The shoulder of a picking robot has an open pocket in its right cheek, where the joint's screws are reached. It needs a removable lid.

Positions are (forward, up) in mm from the shoulder axis, on the cheek's flat outer rim.
- The rim's outline is a band round three circles: radius 67 at (0, 0), 71 at (-54, -87) and 63 at (-72, -142).
- M4 threads, 8.4 mm deep, lie at (50.6, 36.7), (-26.4, 56.6), (-111.6, -53.7), (-125, -166.7), (-38.4, -189.9), (11.2, -110.9) and (47.5, -43.7).
- Nothing in the pocket stands out past the rim.
- Warehouse dust and knocks from totes; the arm moves fast, so no sharp edges and no screw heads standing proud.
- Fitters take it off with a hex key.
- 100 a year, with no money for a mould.

With no mould to pay for, I print the lid in nylon powder and paint it. PA12 also takes a knock without cracking.

The lid follows the cheek's outline, so the joint reads as one line. It is 13 mm deep with a 3 mm wall, hollow behind, and its outer edge is rounded by 8 mm.

The seven threads sit close to the rim, where the rounding leaves no flat face for a screw head. Each screw therefore gets a notch, 8 mm wide and open to the outside. The head bears 5 mm above the cheek and its top is at 9 mm, 4 mm below the 13 mm face. Over the head's outer edge the rounding has come down to 8.9 mm, so a square-edged head would stand 0.1 mm proud there. The cap screw's edge is bevelled by about 0.4 mm, and that keeps it only just under. An M4 x 12 then has 7 mm of thread in the cheek. Round each notch the hollow is filled in, so the screw clamps solid nylon down to the rim. Between notch and hollow the wall is thinner than elsewhere, 1.6 to 1.8 mm.

The notches are cut after the 8 mm rounding, which alone would leave their outside edges square, and the brief wants none sharp. So the edges of their walls and floors are rounded by 0.5 mm. Each floor ends 0.2 mm inside the outline, so that its rounding meets the walls' cleanly. It is flat from 0.7 mm in, and the screw's head starts 1 mm in, so the head keeps its whole seat.

CAD program (CadQuery, mm):

```python
"""Right swing cover: the lid of the shoulder's right cheek.

x is forward, y to the arm's left and z up. The shoulder axis, the brief's datum, lies at x = 80, z = 399.
The cheek's rim is at y = -127, and the lid stands out from it toward -y."""

from math import acos, atan2, cos, degrees, hypot, radians, sin
import cadquery as cq

SHOULDER_UP, SHOULDER_OUT = 399, 80  # the shoulder axis, above and ahead of the origin
SWING_OUT = 127
SWING_COVER = 13
SWING_CHEEK = ((SHOULDER_OUT, SHOULDER_UP, 67), (26, 312, 71), (8, 257, 63))  # circles x, z, r
COVER_WALL = 3
COVER_EDGE, SEAT = 8, 5  # rounding of the lid's outside edge; what the screws clamp
NOTCH_EDGE, SEAT_BACK = 0.5, 0.2  # rounding of a notch's outside edges; its floor ends so far inside the outline
CLEARANCE, SINK = 4.5, 7.5  # M4


def polar(r, angle, centre=(0, 0)):
    return centre[0] + r * cos(radians(angle)), centre[1] + r * sin(radians(angle))


def rim():
    """The plane (x, z) at the cheek's rim, looking to the arm's right."""
    return cq.Workplane("XZ", origin=(0, -SWING_OUT, 0))


def tangent(a, b):
    """The outward direction of the side that runs from circle a to circle b, counterclockwise."""
    return degrees(atan2(b[1] - a[1], b[0] - a[0]) - acos((a[2] - b[2]) / hypot(b[0] - a[0], b[1] - a[1])))


def wrap(circles, grow=0):
    """The outline of a band laid round circles (x, y, r), given counterclockwise."""
    circles = [(x, y, r + grow) for x, y, r in circles]
    first = circles[0]
    outline = rim().moveTo(*polar(first[2], tangent(circles[-1], first), first))
    for before, c, after in zip([circles[-1], *circles], circles, [*circles[1:], first]):
        start, end = tangent(before, c), tangent(c, after)
        middle = start + (end - start) % 360 / 2
        outline = outline.threePointArc(polar(c[2], middle, c), polar(c[2], end, c))
        outline = outline.lineTo(*polar(after[2], end, after))
    return outline.close()


def on_arc(circle, angle, inset):
    return (*polar(circle[2] - inset, angle, circle), angle)


def on_side(a, b, share, inset):
    angle = tangent(a, b)
    p, q = polar(a[2] - inset, angle, a), polar(b[2] - inset, angle, b)
    return p[0] + (q[0] - p[0]) * share, p[1] + (q[1] - p[1]) * share, angle


# each screw (x, z, outward direction) sits in a notch of the rim
top, belly, low = SWING_CHEEK
notches = (on_arc(top, 36, 4.5), on_arc(top, 115, 4.5), on_arc(belly, 150, 4.5), on_arc(low, 205, 4.5), on_arc(low, -55, 4.5),
           on_side(low, top, 0.42, 4.5), on_side(low, top, 0.9, 4.5))
spots = [n[:2] for n in notches]
sink = SINK + 0.5

room = (
    wrap(SWING_CHEEK, -COVER_WALL)
    .extrude(SWING_COVER - COVER_WALL)
    .faces("<Y")
    .edges()
    .fillet(COVER_EDGE - COVER_WALL)
    .cut(rim().pushPoints(spots).circle((sink + 3.6) / 2).extrude(SWING_COVER))
)

# fills the notches up to the screws' heads
seats = wrap(SWING_CHEEK, -SEAT_BACK).extrude(SEAT).faces("<Y").edges().fillet(NOTCH_EDGE)

part = wrap(SWING_CHEEK).extrude(SWING_COVER).faces("<Y").edges().fillet(COVER_EDGE)
for x, z, angle in notches:
    notch = rim().pushPoints([polar(sink / 2, angle, (x, z))]).slot2D(2 * sink, sink, angle)
    part = part.cut(notch.extrude(SWING_COVER + 1))

# each notch's arc in the lid's flat face; the rounding runs on from it down both walls
part = part.faces("<Y").edges(cq.selectors.RadiusNthSelector(0)).fillet(NOTCH_EDGE)

screw_holes = rim().pushPoints(spots).circle(CLEARANCE / 2).extrude(SEAT)
result = part.union(seats).cut(room).cut(screw_holes)
```
